This part rides in a belt axis and carries the load above it. Heights are from the axis profile's underside, lengths from the carriage's middle.

- Two guide blocks at ±22, tops at 40, reaching out to ±42. Each has two M4 threads, 13 mm either side of centre.
- The profile's top is at 57, with a slot 32 mm wide. Below the slot's lips there is 37 mm.
- Two belt clamps, 46 long, 30.6 wide, from height 48 to 67.7, start at ±55. The upright corners of their inner ends are chamfered 4 mm. An M5 screw at height 62 draws each up to 5 mm inward. The belt's spare ends, 25 mm wide, pass inward between heights 52 and 56.
- On top, at 72: four M5 screws on 98 x 39 and two 5 mm dowels at ±20.
- End caps: M3 at ±20 across, height 65. Side flag: M3 at ±7, height 65.
- Rubber stops, 17 to 45 high, must never strike the guide blocks.
- Belt pull 244 N. Twelve a year.

The part has to reach through a 32 mm slot, hold the blocks below and offer a deck above. One milled piece of 6061 does this without joints in the belt's load path.

The deck is 206 x 50 x 14 mm, 1 mm clear of the profile. Its half-length of 103 mm covers the clamps, which end at 101.

A keel 30.6 mm wide passes the slot with 0.7 mm each side. Its 36 mm foot is wider than the slot, so the carriage goes in from the profile's end. Counterbores from the top sink the M4 heads to 7 mm above the blocks.

At each end of the foot a 7 mm horn stands just beyond the blocks and meets the rubber stop first.

The clamps sit in bays milled from below, under a 4 mm roof. A passage 25.6 x 5 mm through the keel takes the spare belt.

CAD program (build123d, mm):

```python
"""Carriage."""

from build123d import *

PITCH = {3: 0.5, 4: 0.7, 5: 0.8, 6: 1, 8: 1.25}
TAP_DRILL = {3: 2.5, 4: 3.3, 5: 4.2, 6: 5, 8: 6.8}
CLEAR = {3: 3.4, 4: 4.5, 5: 5.5, 6: 6.6, 8: 9}
COUNTERBORE = {4: 8, 5: 9.5}
WEB_TOP = 16
DOWEL_D = 5
GUIDE_H = 24
GUIDE_GRID = 26
GUIDE_X = 22
CARRIAGE_L, CARRIAGE_W, CARRIAGE_TOP, CARRIAGE_UNDER, CARRIAGE_EDGE = 206, 50, 72, 58, 1.5
KEEL_L, KEEL_W, KEEL_GAP, KEEL_FOOT_W, KEEL_FOOT_TOP = 100, 30.6, 14, 36, 47
HORN_T, HORN_Z = 7, 30  # stop faces ahead of the guide blocks
KEEL_Z = WEB_TOP + GUIDE_H
PASSAGE_W, PASSAGE_Z, PASSAGE_H = 25.6, 51.5, 5  # for the spare ends of the belt
BAY_W, BAY_TOP, BAY_R = 31, 68, 4.5  # room for a belt clamp
DECK_GRID, DECK_DOWEL_X, DECK_DOWEL_DEPTH = (98, 39), 20, 7
TENSION_Z, TENSION_THREAD = 62, 20
CAP_SCREW = (20, 65)
FLAG_SCREW = (7, 65)
SMALL_THREAD = 8
UP = (0, 0, 1)
RIGHT = (1, 0, 0)
BACK = (0, 1, 0)
BOTH = (-1, 1)
HANGING = (Align.CENTER, Align.CENTER, Align.MAX)


def at(point, way=UP, x=None):
    """A place whose z axis points along way."""
    return Location(Plane(origin=point, z_dir=way, x_dir=x or (BACK if way[0] else RIGHT)))


def grid(length, width):
    return [(sx * length / 2, sy * width / 2) for sx, sy in ((1, 1), (-1, 1), (-1, -1), (1, -1))]


def slab(xs, ys, zs, mode=Mode.ADD):
    with Locations((min(xs), min(ys), min(zs))):
        Box(*(abs(b - a) for a, b in (xs, ys, zs)), align=Align.MIN, mode=mode)


def across(size):
    return -size / 2, size / 2


def drill(places, d, depth):
    with Locations(*places):
        Cylinder(d / 2, depth, align=HANGING, mode=Mode.SUBTRACT)


def core_depth(size, depth):
    return depth + 2 * PITCH[size]


def tap_blind(places, size, depth):
    drill(places, TAP_DRILL[size], core_depth(size, depth))
    drill(places, size, depth)


def ports(profile, port):
    return [at((end * profile / 2, side * port[0], port[1]), (end, 0, 0)) for end in BOTH for side in BOTH]


GUIDE_SCREWS = grid(2 * GUIDE_X, GUIDE_GRID)
DECK_HOLES = [at((x, y, CARRIAGE_TOP)) for x, y in grid(*DECK_GRID)]
DECK_DOWELS = [(end * DECK_DOWEL_X, 0) for end in BOTH]
TENSION_HOLES = [at((end * KEEL_L / 2, 0, TENSION_Z), (end, 0, 0)) for end in BOTH]
CAP_HOLES = ports(CARRIAGE_L, CAP_SCREW)
FLAG_HOLES = [at((end * FLAG_SCREW[0], CARRIAGE_W / 2, FLAG_SCREW[1]), BACK) for end in BOTH]

with BuildPart() as carriage:
    slab(across(CARRIAGE_L), across(CARRIAGE_W), (CARRIAGE_UNDER, CARRIAGE_TOP))
    chamfer(carriage.edges().filter_by(Axis.X).group_by(Axis.Z)[-1], CARRIAGE_EDGE)
    slab(across(KEEL_L), across(KEEL_W), (KEEL_FOOT_TOP, CARRIAGE_UNDER))
    slab(across(KEEL_L), across(KEEL_FOOT_W), (HORN_Z, KEEL_FOOT_TOP))
    slab(across(KEEL_L - 2 * HORN_T), across(KEEL_FOOT_W), (HORN_Z, KEEL_Z), Mode.SUBTRACT)
    slab(across(KEEL_L), across(KEEL_GAP), (HORN_Z, PASSAGE_Z), Mode.SUBTRACT)
    slab(across(KEEL_L), across(PASSAGE_W), (PASSAGE_Z, PASSAGE_Z + PASSAGE_H), Mode.SUBTRACT)
    with BuildSketch(Plane.XY.offset(CARRIAGE_UNDER)):
        with Locations((-KEEL_L, 0), (KEEL_L, 0)):
            RectangleRounded(KEEL_L, BAY_W, BAY_R)
    extrude(amount=BAY_TOP - CARRIAGE_UNDER, mode=Mode.SUBTRACT)
    screws = [(x, y, CARRIAGE_TOP) for x, y in GUIDE_SCREWS]
    drill(screws, COUNTERBORE[4], CARRIAGE_TOP - KEEL_FOOT_TOP)
    drill(screws, CLEAR[4], CARRIAGE_TOP - KEEL_Z)
    drill(DECK_HOLES, 5, CARRIAGE_TOP - CARRIAGE_UNDER)
    drill([(x, y, CARRIAGE_TOP) for x, y in DECK_DOWELS], DOWEL_D, DECK_DOWEL_DEPTH)
    tap_blind(TENSION_HOLES, 5, TENSION_THREAD)
    tap_blind(CAP_HOLES + FLAG_HOLES, 3, SMALL_THREAD)

result = carriage.part
```
